When the breaker has closed, its cam shaft still holds up to 20 J. A beak on the shaft's crank must pass this to an oil damper through a lever, which is your part.

Datum: the lever's pivot. Measure along its resting line, and to either side of it.
- Pivot: a 7.95 mm post. Collar and clip leave 6.2 mm between them.
- Damper: a 10 mm button at 75 mm along, touching 8 mm to the outer side. It gives way by 9.5 mm.
- Cam shaft: 77.7 mm along and 52.4 mm to the inner side. The beak's rounded tip sweeps a radius of 53.5 mm and comes in over the lever's free end. Its straight leading flank touches first, at 31° to the resting line.
- Rest stop: a 5 mm pin, 25 mm along, its axis 10.5 mm to the inner side.

The beak slides on the lever under load, 10,000 times, with grease. One per breaker, 600 a year.

Beak and damper press on the lever's free end from opposite sides, so it is mostly squeezed and pushed toward its pivot, and hardly bent. A straight flat bar is enough, 16 mm wide and 6 mm thick, laser cut.

The width follows from the damper's button and the stop pin, which each touch 8 mm from the centre line. The thickness leaves 0.2 mm of play under the clip. Both ends are round, with the end's centre 75 mm from the pivot, in line with the damper. The beak's flank arrives over this end and slides along its curve like a wedge. A square end would meet the flank with a sharp corner and score it.

Stopping 20 J in 9.5 mm takes a mean force of 20/0.0095 = 2.1 kN, and the beak slides under it. The lever is therefore made of 16MnCr5 and case hardened: a hard skin against wear, a tough core against the blow. Hardening can distort the 8 mm bore, so it is ground afterwards.

CAD program (CadQuery, mm):

```python
"""Brake lever."""

import cadquery as cq

LINK_T = 6
PIVOT_D = 8
BRAKE_ARM = 75
BRAKE_W = 16

result = (
    cq.Workplane("XY")
    .center(BRAKE_ARM / 2, 0)
    .slot2D(BRAKE_ARM + BRAKE_W, BRAKE_W)
    .extrude(LINK_T)
    .cut(cq.Workplane("XY").circle(PIVOT_D / 2).extrude(LINK_T))
)
```
